Please design the top half of a small quadcopter's body. It closes the body and holds several loose parts down. Heights are above the ground, r runs from the centre along each of the four diagonals, and the tail is toward +y.

The lower half meets it at z 77. Screws of 1.7 mm come up at r 34 (seat at z 81, in a 3.95 mm recess 0.8 deep), r 66.5 and r 104.6. Each motor carrier's plate has its top at z 74.2 and is pushed up with 0.6 N at r 90.5; hold it at r 66.5 and 100.7. Motors, 8.5 across, stand at r 77.3 up to z 94.2, with a 2 mm rubber buffer on top, and need cooling air; the lower half has six 5 mm air holes under each rotor. Two 1.1 mm leads leave each motor near its top, toward the centre, and run down at r 70.5. A 7.6 mm bearing tower ends at z 90, r 90.5; a 4.5 mm turning hub leaves it upward. A 1.4 x 6 guard screw enters at r 100.7, head at z 87.

Also keep down the switch (22.3, 0, top z 62.2), camera socket (-22.3, 0, top 65.8) and contact board (0, -23.8, top 70.85). Blades sweep above z 100. Yearly need: 50,000.

Everything this shell holds down is reached from its open side, so all bosses, pins and struts can point along one pull. That suits a plain two-part injection mould, parted at z 77. ABS with a 0.9 mm wall keeps it light.

At each rotor a boss ends at z 74.2 over the carrier's tail, and a 1.8 mm pin ends at the same height over its nose at r 100.7. Between them they take the 0.6 N of lift. The motor cap's underside is at 96.8 − 0.9 = 95.9 mm, while motor and buffer reach 96.2 mm, so the rubber is squeezed by 0.3 mm. Four slots in the cap's edge let the rotor's wash in; it passes down the motor and leaves warm through the lower half's holes. The cap's top leaves over 3 mm under the blades.

A 5.4 mm hole clears the turning hub. Channel-shaped struts reach down to 0.15 mm above the switch and the camera socket, and a pin does the same for the contact board. Holes for the 1.7 mm screws are 1.35 mm where the thread grips.

The model, in CadQuery:

```python
"""Upper shell."""

import math
import cadquery as cq

ROTOR = 64
SHAFT = ROTOR * math.sqrt(2)
ARMS = {"front left": -45, "front right": -135, "rear right": 135, "rear left": 45}  # heading
SEAM = 77
WALL = 0.9
NARROW_ROOT, ROOT, WIDE_ROOT = 0.35, WALL / 2, 0.6  # radii of inside corners; where two meet, the smaller runs over the larger
POD_R, POD_HIGH, POD_FLAT = 14, 8, 10.1
STATIONS = [
    (0, 20.6, 20.6, 12.1, 26),
    (11, 24.6, 17.2, 11.6, 26),
    (22, 30, 14.2, 10.6, 26),
    (32.5, 37, 11.7, 9.6, 25),
    (42.5, 45, 10, 8.7, 23),
    (51.5, 53, 8.8, 7.7, 20),
    (59.5, 60.3, 7.7, 6.5, 18),
    (67, 67, 7.4, 5.5, 15),
    (73.5, 73.5, 9.4, 4.7, 10),
    (79.5, 79.5, 12.1, 4.2, 6),
    (85, 85, 13.6, 4, 3),
    (SHAFT, SHAFT, POD_R, POD_R - POD_FLAT, 3),
]
CROWN_STEP = 13  # the crown's height over the seam, at these steps from the centre
CROWN = (20, 19.2, 17.1, 14.5, 11.9, 9.4, POD_HIGH, POD_HIGH, POD_HIGH)
FULL = 0.55  # how square the flanks are
POD_TOP = SEAM + POD_HIGH
STUD_X, STUD_D, STUD_HIGH = 62, 6.8, 0.5  # the round pad in which each ridge ends
PILOT = 1.35
BOSS = 3.8
NECK_X = 66.5
ROOT_X = 34
ROOT_JOINT = 81
TIP_X = SHAFT + 14.1
TIP_BOSS = 3.7
TIP_TOP = 82.1
MODULE = 0.4
PINION_TEETH = 11
GEAR_TEETH = 55
CENTRES = MODULE * (PINION_TEETH + GEAR_TEETH) / 2
MOTOR_X = SHAFT - CENTRES
PLATE_TOP = 74.2
TOWER_TOP = 90
NOSE_D = 4.5  # hubs bear on the inner rings alone
CAP_D, CAP_TOP, VENT_WIDE, VENT_R = 11.6, 96.8, 1.9, 4.8
BRIDGE = (9.6, 89.7)  # width and top
COLLAR = ((13.6, 88.5), (10.7, 91.3))  # diameter and top of each step
PROP_TOP = 110
GUARD_SCREW_R, GUARD_SEAT, GUARD_SCREW_D = 10.2, 87, 1.4
GUARD_SCREW_LONG = 6
RIB_X = 39.5
PACK_HIGH = 15
BELLY = 54.7
BAY_WALL = 1.15
BAY_FLOOR = BELLY + BAY_WALL
CONTACT_BOARD = (22, PACK_HIGH, 1)
CONTACT_Y = -23.3
SWITCH_X = 22.3
SWITCH_Z = 58.6
SWITCH_BODY = (3.9, 8.6, 3.6)
OUTLET_BODY = (4.2, 6.9, 7.2)  # the camera's socket, opposite the switch
STRUT_X, TRAP_PLAY = (22.2, 23.7), 0.15  # the upper shell holds both down on their floors
ON_ARMS = [cq.Location((0, 0, 0), (0, 0, 1), heading) for heading in ARMS.values()]
ARM = ON_ARMS[-1]


def tan(degrees):
    return math.tan(math.radians(degrees))


def blend(table, t):
    """The value t steps along a smooth curve through the table that never overshoots it."""
    rates = [b - a for a, b in zip(table, table[1:])]
    slopes = [rates[0], *(2 * p * q / (p + q) if p * q > 0 else 0 for p, q in zip(rates, rates[1:])), rates[-1]]
    k = min(int(t), len(rates) - 1)
    t -= k
    return table[k] + t * t * (3 - 2 * t) * rates[k] + t * (1 - t) ** 2 * slopes[k] + t * t * (t - 1) * slopes[k + 1]


def peg(d, root, end, at=(0, 0), draft=0.0):
    """A round boss or hole along z, d across at its end and wider toward its root."""
    long = abs(end - root)
    if draft:
        post = cq.Solid.makeCone(d / 2 + long * tan(draft), d / 2, long)
    else:
        post = cq.Solid.makeCylinder(d / 2, long)
    return post.moved(cq.Location(cq.Plane((*at, root), (0, 1, 0), (0, 0, end - root))))


def pilot(mouth, end, at):
    """The hole for a screw, with draft; it has its size where the thread grips."""
    return peg(PILOT - 2 * (abs(end - mouth) - 2) * tan(0.6), mouth, end, at, 0.6)


def pad(size, root, end, at=(0, 0), draft=0.0, corner=0.0, edge=0.0):
    """A block or pocket along z, of that size at its end and wider toward its root, with round corners and a round edge at its end."""
    long = abs(end - root)
    more = long * tan(draft)
    outline = cq.Sketch().rect(size[0] + 2 * more, size[1] + 2 * more)
    if corner:
        outline = outline.vertices().fillet(corner + more)
    plane = cq.Plane((*at, root), (1, 0, 0), (0, 0, end - root))
    block = cq.Workplane(plane).placeSketch(outline).extrude(long, taper=draft)
    if edge:
        block = block.faces(">Z" if end > root else "<Z").edges().fillet(edge)
    return block.solids().val()


def flank(reach, crown, high, slope, past=0):
    """Control points of a flank, from the crown's edge down to the seam, which it meets with 3 degrees of draft."""
    out, up = FULL * (reach - crown), FULL * high
    return [(crown, high), (crown + out, high - out * tan(slope)), (reach - up * tan(3), up), (reach + past * tan(3), -past)]


def hull(wall=0.0):
    """The four-armed body above the seam; with wall, the room inside it, which runs past the seam."""
    second, last = STATIONS[1], STATIONS[-2]
    rows = [(-second[0], second[2], second[1], *second[3:]), *STATIONS, (2 * SHAFT - last[0], 2 * SHAFT - last[1], *last[2:])]
    row = lambda t: [blend(column, t) for column in zip(*rows)]
    sections, past = [], 0.8 * bool(wall)
    for t in (1, 1.1, *(k / 2 for k in range(3, 2 * len(STATIONS) + 1))):
        ridge, x, y, above, slope = row(t)
        start, across = cq.Vector(ridge, 0, SEAM), cq.Vector(x - ridge, y, 0)
        way = across.normalized()
        along = (cq.Vector(*row(t + 0.01)[1:3], 0) - cq.Vector(*row(t - 0.01)[1:3], 0)).normalized()
        crown = across.Length - above - 0.3 * wall
        height = lambda s: blend((CROWN[1], *CROWN), 1 + math.hypot(*(start + way * s).toTuple()[:2]) / CROWN_STEP) - 1.04 * wall
        place = lambda s, h: start + way * s + cq.Vector(0, 0, h)
        points = flank(across.Length - wall / way.cross(along).Length, crown, height(crown), slope, past)
        top = cq.Edge.makeSpline([place(s, height(s)) for s in (crown * k / 3 for k in range(4))], parameters=[0, 1, 2, 3])
        sections.append((top, cq.Edge.makeBezier([place(*p) for p in points])))
    loft = cq.Solid.makeLoft([cq.Wire.assembleEdges(edges) for edges in sections])
    half = [f for f in loft.Faces() if f.geomType() == "BSPLINE"]
    top, shoulder = sections[-1]
    chord = cq.Edge.makeLine(shoulder.endPoint(), shoulder.startPoint())
    profile = cq.Face.makeFromWires(cq.Wire.assembleEdges([shoulder, chord]))
    turned = cq.Solid.revolve(profile, 180, cq.Vector(SHAFT, 0, 0), cq.Vector(SHAFT, 0, -1))
    nose = next(f for f in turned.Faces() if f.geomType() == "REVOLUTION")
    brow = max(nose.Edges(), key=lambda e: e.Center().z)
    lid = cq.Face.makeFromWires(cq.Wire.assembleEdges([top, top.mirror("XZ"), brow]))
    faces = [face.moved(arm) for arm in ON_ARMS for face in (*half, *(f.mirror("XZ") for f in half), nose, lid)]
    rim = [e for f in faces for e in f.Edges() if all(abs(e.positionAt(k).z - SEAM + past) < 1e-4 for k in (0, 0.5, 1))]
    floor = cq.Face.makeFromWires(cq.Wire.combine(rim, 1e-4)[0])
    return cq.Solid.makeSolid(cq.Shell.makeShell([*faces, floor]))


# All that lies beyond the middle of the shell's wall.
OUTSIDE = pad((4 * ROTOR, 4 * ROTOR), SEAM, SEAM + 40).cut(hull(WALL / 2))


def rooted(feature, place=ARM):
    """A boss or rib in its place, ended in the middle of the shell's wall."""
    return feature.moved(place).cut(OUTSIDE)


def blend_on(body, feature, radius=ROOT, above=0):
    """Adds a feature to the body, and rounds its root above that height."""
    old = cq.Compound.makeCompound([*body.edges().vals(), *feature.Edges()])

    def at_root(edge):
        middle = edge.positionAt(0.5)
        return middle.z > above and cq.Vertex.makeVertex(*middle.toTuple()).distance(old) > 1e-3

    return body.union(feature).edges().filter(at_root).fillet(radius)


def quarter(solid):
    """What belongs to the rear left arm."""
    return solid.intersect(pad((2 * ROTOR, 2 * ROTOR), 0, PROP_TOP, (ROTOR, ROTOR))).clean()


def turret(wall=0.0):
    """What stands on a pod: the bridge, the fairing over the motor's leads, the motor cap and the two steps of the bearing collar."""
    foot = POD_TOP - 2.5
    rounded = lambda post, radius: cq.Workplane(obj=post).edges(">Z").fillet(radius - wall).val()
    bridge = pad((CENTRES - 4, BRIDGE[0] - 2 * wall), foot, BRIDGE[1] - wall, (SHAFT - CENTRES / 2 + 0.5, 0), 2, edge=ROOT * wall / WALL)
    fairing = pad((8.4 - 2 * wall, 4.9 - 2 * wall), foot, 95.1 - wall, (MOTOR_X - 4.3, 0), 2, 2 - wall, 1.7 - wall)
    cap = rounded(peg(CAP_D - 2 * wall, foot, CAP_TOP - wall, (MOTOR_X, 0), 2.5), 1.5)
    return [bridge, fairing, cap, *(rounded(peg(d - 2 * wall, foot, top - wall, (SHAFT, 0), 2), 1.25) for d, top in COLLAR)]


def cap_vents():
    slot = pad((4, VENT_WIDE), CAP_TOP + 1, CAP_TOP - 2.8, (VENT_R + 1.2, 0), 3, VENT_WIDE / 2 - 0.1)
    return [slot.moved(cq.Location((MOTOR_X, 0, 0), (0, 0, 1), 45 + 90 * k)) for k in range(4)]


def strut():
    """A channel that reaches down onto the switch or the camera's socket."""
    (inner, outer), foot, side = STRUT_X, SWITCH_Z + SWITCH_BODY[2] + TRAP_PLAY, (SWITCH_BODY[1] - 0.2 - WALL) / 2
    bend = 1.3
    return (
        cq.Workplane("XY", origin=(0, 0, foot))
        .moveTo(inner, -side)
        .lineTo(outer - bend, -side)
        .tangentArcPoint((bend, bend))
        .lineTo(outer, side - bend)
        .tangentArcPoint((-bend, bend))
        .lineTo(inner, side)
        .offset2D(WALL / 2)
        .extrude(CAP_TOP - foot, taper=-0.55)
        .solids()
        .val()
    )


def upper_quarter():
    """One arm of the upper shell."""
    guard_screw, tip, rib_foot = (SHAFT + GUARD_SCREW_R, 0), (TIP_X, 0), 86
    body = hull()
    stud = body.moved(cq.Location((0, 0, STUD_HIGH))).intersect(peg(STUD_D, POD_TOP - 2, CAP_TOP, (STUD_X, 0)).moved(ARM))
    arm = cq.Workplane(obj=quarter(body))
    for feature, radius in zip(turret(), (WALL, WIDE_ROOT, ROOT, ROOT, NARROW_ROOT)):
        arm = blend_on(arm, feature.moved(ARM), radius)
    arm = arm.union(cq.Workplane().newObject([stud, peg(TIP_BOSS - 0.2, SEAM, TIP_TOP, tip, 1).moved(ARM)]))
    arm = arm.cut(hull(WALL))
    arm = blend_on(arm, quarter(rooted(strut(), cq.Location())))
    arm = blend_on(arm, rooted(pad((WALL, 26), CAP_TOP, rib_foot, (RIB_X, 0), 0.6)), above=rib_foot + 0.1)
    arm = blend_on(arm, rooted(peg(BOSS, CAP_TOP, ROOT_JOINT, (ROOT_X, 0), 0.6)), WIDE_ROOT)
    arm = blend_on(arm, rooted(peg(BOSS, CAP_TOP, PLATE_TOP, (NECK_X, 0), 0.6)))
    arm = blend_on(arm, rooted(peg(3.2, CAP_TOP, POD_TOP - 5.5, guard_screw, 0.6)))
    arm = arm.union(cq.Workplane().newObject([rooted(feature) for feature in (
        peg(BOSS, CAP_TOP, SEAM, tip, 0.6),
        pad((3, WALL), CAP_TOP, SEAM + 0.3, (SHAFT + GUARD_SCREW_R + 1.5, 0), 0.6),
        peg(1.8, POD_TOP - 5, PLATE_TOP, guard_screw, 1),  # holds the carrier's nose down
    )]))
    arm = arm.cut(cq.Workplane().newObject([room.moved(ARM) for room in turret(WALL)]))
    return arm.cut(cq.Workplane().newObject([hole.moved(ARM) for hole in (
        *cap_vents(),
        peg(NOSE_D + 0.9, TOWER_TOP, CAP_TOP, (SHAFT, 0)),
        peg(0.8 * GUARD_SCREW_D, POD_TOP + 1, GUARD_SEAT - GUARD_SCREW_LONG - 0.6, guard_screw),
        pilot(ROOT_JOINT, ROOT_JOINT + 7, (ROOT_X, 0)),
        pilot(PLATE_TOP, POD_TOP - 1.5, (NECK_X, 0)),
        pilot(SEAM, TIP_TOP - WALL, tip),
    )]))


def make_upper_shell():
    keeper = peg(1.8, CAP_TOP, BAY_FLOOR + CONTACT_BOARD[1] + TRAP_PLAY, (0, CONTACT_Y - CONTACT_BOARD[2] / 2), 0.6)  # keeps the contact board in its slots
    return (
        upper_quarter()
        .mirror("YZ", union=True)
        .mirror("XZ", union=True)
        .cut(pad((8, 12), SWITCH_Z, SWITCH_Z + OUTLET_BODY[2] + TRAP_PLAY, (-SWITCH_X, 0)))  # the socket is taller than the switch
        .union(rooted(keeper, cq.Location()))
    )


result = make_upper_shell()
```
